The first gear of a small servo's reduction sits on the motor's shaft. Measure heights from the motor's front face.

- Shaft: 1.5 mm plain steel, ending at 3.4 mm. A boss 5 mm across stands round it up to 1.5 mm.
- It drives a plastic wheel at 5:1, with the axes 9.0 mm apart. The wheel's teeth lie between 2.0 and 3.0 mm and will be made to match.
- Motor and pinion are pushed together through a 5.0 mm hole; a ceiling stands at 3.7 mm.
- 18,000 rpm; 4 mN·m at stall, in both directions.
- 200,000 a year.

Ten teeth of module 0.3 against fifty fill the 9.0 mm exactly: 0.3 × 60/2. Ten teeth would be undercut at the root, so the profile is shifted outward by 0.4 module. The tips are then 3.84 mm across and pass the 5.0 mm hole, and 0.5 mm of metal remains between tooth root and bore.

The tooth force is small, 4/1.5 = 2.7 N, but the part must grip a plain shaft. I use brass C360, turned from rod, reamed to 1.48 mm for a press fit, and hobbed on that bore so that the teeth run true. At 1.7 mm long it ends flush with the shaft, clears the boss by 0.2 mm and covers the wheel's whole face.

The part in build123d (millimetres):

```python
"""Motor pinion. z = 0 is its lower end, 1.7 mm above the motor's front face."""

from collections import namedtuple
from math import acos, cos, pi, radians, sin, tan
from build123d import *

DRAFT = 0.6
Mesh = namedtuple("Mesh", "module pinion wheel shift backlash stout")
MESH_1 = Mesh(0.3, 10, 50, 0.4, 0.06, 0.03)
PRESSURE_ANGLE = 20
PINION_L, PINION_BORE = 1.7, 1.48
UP = (Align.CENTER, Align.CENTER, Align.MIN)


def level(z):
    return Plane.XY.offset(z)


def peg(d, z0, z1, at=((0, 0),), draft=DRAFT, mode=Mode.ADD):
    """Round bosses or cored holes along z: d across at z0, narrowing toward z1."""
    height = abs(z1 - z0)
    with Locations(*[Location((x, y, z0), (0 if z1 > z0 else 180, 0, 0)) for x, y in at]):
        if draft:
            Cone(d / 2, d / 2 - height * tan(radians(draft)), height, align=UP, mode=mode)
        else:
            Cylinder(d / 2, height, align=UP, mode=mode)


def toothing(mesh, wheel):
    """Teeth, profile shift and thinning of a mesh's wheel or pinion."""
    if wheel:
        return mesh.wheel, -mesh.shift, mesh.backlash / 2 + mesh.stout
    return mesh.pinion, mesh.shift, mesh.backlash / 2 - mesh.stout


def tip_radius(mesh, wheel):
    count, shift, _ = toothing(mesh, wheel)
    return mesh.module * (count / 2 + 1 + shift)


def teeth(z, mesh, wheel, mate):
    """Involute outline with round roots. Toward the mate (degrees) a pinion has a tooth, a wheel a gap."""
    module, (count, shift, thinning) = mesh.module, toothing(mesh, wheel)
    alpha, pitch = radians(PRESSURE_ANGLE), module * count / 2
    base, root, tip = pitch * cos(alpha), pitch - (1.25 - shift) * module, tip_radius(mesh, wheel)
    foot = root + module / 4
    thickness = module * (pi / 2 + 2 * shift * tan(alpha)) - thinning

    def half(r):
        roll = acos(min(base / r, 1))
        return thickness / (2 * pitch) + tan(alpha) - alpha - tan(roll) + roll

    def at(r, angle):
        return r * cos(angle), r * sin(angle)

    radii, step = [foot + (tip - foot) * k / 5 for k in range(6)], 2 * pi / count
    with BuildSketch(level(z)) as plan:
        with BuildLine():
            for k in range(count):
                a = radians(mate) + step * (k + wheel / 2)
                Spline(*[at(r, a - half(r)) for r in radii])
                Line(at(tip, a - half(tip)), at(tip, a + half(tip)))
                Spline(*[at(r, a + half(r)) for r in reversed(radii)])
                ThreePointArc(at(foot, a + half(foot)), at(root, a + step / 2), at(foot, a + step - half(foot)))
        make_face()
    return plan.sketch


with BuildPart() as pinion:
    extrude(teeth(0, MESH_1, False, 0), PINION_L)
    peg(PINION_BORE, 0, PINION_L, draft=0, mode=Mode.SUBTRACT)

result = pinion.part
```
